This deck carries a small robot's arm and joins the roof behind it. Datum: arm's turning axis at the deck's underside; y rearward, z up.

1. It rests on two side flanges: M3 screws from above at (±25, −52) and (±25, 32.3).
2. The base servo hangs beneath: M2 holes at x = ±10.25, y = 8.3 and 32.75. Its 20 mm horn rises to z = 3.5, and a raised band, 12.6 mm wide, runs back to y = 33.5.
3. A bearing housing stands on top, held by M3 screws from above at (±17.5, ±26). A 43 mm hub turns inside it, its underside at z = 1.9.
4. The roof's underside is at z = 18: M3 screws from above at (±25, 48.4).
5. Four leads with plugs up to 11 × 6 mm pass forward from the space under the roof. A slit oval grommet, 14.4 × 7 mm for 1.5 mm sheet, then goes round the leads and keeps them off the opening's edge.
6. The arm weighs 7 N with its load and tips the deck with 1.2 N·m.
7. 400 a year, for indoor use.

Deck and roof support are at two heights, 16.5 mm apart, so I make them from one sheet with a step. The riser between them leans back slightly and has a 43 × 7 mm slot for the leads and their plugs.

The sheet is 1.5 mm aluminium, 57.4 mm wide, laser-cut and bent. The most heavily loaded section is across the 21 mm horn opening. Between the front and rear screws the arm gives 1.2 × 52 / 84.3 = 0.74 N·m, and its weight 0.14. Over 36.4 × 1.5² / 6 = 13.7 mm³ that is 64 MPa, which this alloy bears without yielding.

Only 0.4 mm is left between deck and hub. The two servo screws at y = 8.3 lie under the hub, so their holes are countersunk and the heads sit flush. The rear pair is outside it and has plain holes.

The bearing housing's and the roof's screws come from above into sheet too thin to tap, so those six holes are seats for M3 clinch nuts.

CAD program (FreeCAD, mm):

```python
"""Deck. Carries the arm. Its rear rises to the roof.

Drawn in the robot's coordinates: the brief's datum lies at (0, -55, 157), with the same directions."""

import math
import FreeCAD as App
import Part
from FreeCAD import Vector

SHEET = 1.5
M2_FREE = 2.4
M3_FREE = 3.4
M3_SEAT = 4.4
M2_SUNK, M2_COUNTERSINK = 2.6, 4.5  # for an ISO 10642 head
LARGE = dict(nose=10.1, tail=35.1, half=12.35, face=16, band=17.5, band_half=6.3, band_end=33.5, holes=(8.3, 32.75), across=10.25, seams=(5.5, -7.5), recess=0.2)
HORN_ROOM = 10.5
DECK_Z, DECK_HALF, DECK_FRONT, DECK_REAR, RISER_LEAN = 157, 28.7, -111, -16.5, 5.5
DECK_TOP = DECK_Z + SHEET
RISER_WINDOW, RISER_WINDOW_AT = (43, 7), 9.8
DECK_SLIT = (-94.5, 19, 1.5)  # middle, length and width
DECK_SCREWS = [(x, y) for x in (-25, 25) for y in (-107, -22.7)]
ARM_Y = -55
RING_SCREWS = [(x, y) for x in (-17.5, 17.5) for y in (-26, 26)]
ROOF_Z = 175
ROOF_SCREWS_FRONT = [(-25, -6.6), (25, -6.6)]


def outline(*points):
    """A flat face through the points. A third number rounds that corner."""
    corners = []
    for before, here, after in zip(points[-1:] + points[:-1], points, points[1:] + points[:1]):
        at = Vector(*here[:2])
        if len(here) == 2:
            corners.append([at])
            continue
        back, on = (Vector(*before[:2]) - at).normalize(), (Vector(*after[:2]) - at).normalize()
        half = back.getAngle(on) / 2
        run, sag = here[2] / math.tan(half), here[2] / math.sin(half) - here[2]
        corners.append([at + back * run, at + (back + on).normalize() * sag, at + on * run])
    edges = []
    for corner, following in zip(corners, corners[1:] + corners[:1]):
        if len(corner) == 3:
            edges.append(Part.Arc(*corner).toShape())
        if (following[0] - corner[-1]).Length > 1e-6:
            edges.append(Part.makeLine(corner[-1], following[0]))
    return Part.Face(Part.Wire(edges))


def bent(points, t=SHEET):
    """The section of bent sheet. The points are the corners of one face, and the metal lies to their left."""
    line = [Vector(*p) for p in points]
    lefts = [Vector(a.y - b.y, b.x - a.x).normalize() for a, b in zip(line, line[1:])]
    near, far = [], []
    for at, a, b in zip(line, lefts[:1] + lefts, lefts + lefts[-1:]):
        other, turn = at + (a + b) * (t / (1 + a.dot(b))), a.cross(b).z
        radii = ((), ()) if abs(turn) < 1e-9 else ((2 * t,), (t,)) if turn > 0 else ((t,), (2 * t,))
        near.append((at.x, at.y, *radii[0]))
        far.append((other.x, other.y, *radii[1]))
    return outline(*near, *reversed(far))


def slot(length, width):
    """A slot through the sheet, along x and centred on the origin."""
    x, r = (length - width) / 2, width / 2
    edges = [
        Part.makeLine(Vector(-x, -r, 0), Vector(x, -r, 0)),
        Part.Arc(Vector(x, -r, 0), Vector(x + r, 0, 0), Vector(x, r, 0)).toShape(),
        Part.makeLine(Vector(x, r, 0), Vector(-x, r, 0)),
        Part.Arc(Vector(-x, r, 0), Vector(-x - r, 0, 0), Vector(-x, -r, 0)).toShape(),
    ]
    return Part.Face(Part.Wire(edges)).extrude(Vector(0, 0, SHEET))


def case_holes(servo):
    return [(along, side * servo["across"]) for along in servo["holes"] for side in (-1, 1)]


def servo_window(servo, half, hole=M2_FREE):
    """What a plate leaves open on a servo's face: horn, raised band and four screws."""
    end = servo["band_end"] + 0.4
    horn = Part.makeCylinder(HORN_ROOM, SHEET)
    band = outline((0, -half), (end, -half, 0.6), (end, half, 0.6), (0, half)).extrude(Vector(0, 0, SHEET))
    screws = [Part.makeCylinder(hole / 2, SHEET, Vector(x, y, 0)) for x, y in case_holes(servo)]
    return horn.multiFuse([band, *screws]).removeSplitter()


RISER = App.Placement(Vector(0, DECK_REAR, DECK_Z), App.Rotation(Vector(1, 0, 0), math.degrees(math.atan2(ROOF_Z - SHEET - DECK_Z, RISER_LEAN))))

under_roof = ROOF_Z - SHEET
section = bent([(DECK_FRONT, DECK_Z), (DECK_REAR, DECK_Z), (DECK_REAR + RISER_LEAN, under_roof), (-2.5, under_roof)])
upright = App.Placement(Vector(-DECK_HALF, 0, 0), App.Rotation(Vector(1, 1, 1), 120))  # x to y, y to z
deck = section.transformed(upright.toMatrix()).extrude(Vector(2 * DECK_HALF, 0, 0))
front_corners = [
    e for e in deck.Edges
    if abs(e.CenterOfMass.y - DECK_FRONT) < 0.01 and abs(abs(e.CenterOfMass.x) - DECK_HALF) < 0.01
]
deck = deck.makeFillet(3, front_corners)

window_at = RISER * App.Placement(Vector(0, RISER_WINDOW_AT, 0), App.Rotation())
deck = deck.cut(slot(*RISER_WINDOW).transformed(window_at.toMatrix()))

quarter_turn = App.Rotation(Vector(0, 0, 1), 90)
servo_at = App.Placement(Vector(0, ARM_Y, DECK_Z), quarter_turn)
slit_at = App.Placement(Vector(0, DECK_SLIT[0], DECK_Z), quarter_turn)
openings = [servo_window(LARGE, LARGE["band_half"] + 0.4).transformed(servo_at.toMatrix())]
openings += [Part.makeCylinder(M3_SEAT / 2, SHEET, Vector(x, ARM_Y + y, DECK_Z)) for x, y in RING_SCREWS]
openings += [Part.makeCylinder(M3_FREE / 2, SHEET, Vector(x, y, DECK_Z)) for x, y in DECK_SCREWS]
openings.append(slot(*DECK_SLIT[1:]).transformed(slit_at.toMatrix()))
deck = deck.cut(openings)

for along, across in case_holes(LARGE)[:2]:  # the servo's two screws under the hub lie flush
    sink = M2_COUNTERSINK / 2  # radius, and depth to the tip of the 90 degree cone
    deck = deck.cut([
        Part.makeCylinder(M2_SUNK / 2, SHEET, Vector(across, ARM_Y + along, DECK_Z)),
        Part.makeCone(0, sink, sink, Vector(across, ARM_Y + along, DECK_TOP - sink)),
    ])

deck = deck.cut([Part.makeCylinder(M3_SEAT / 2, SHEET, Vector(x, y, under_roof)) for x, y in ROOF_SCREWS_FRONT])

result = deck.removeSplitter()
Part.show(result)
```
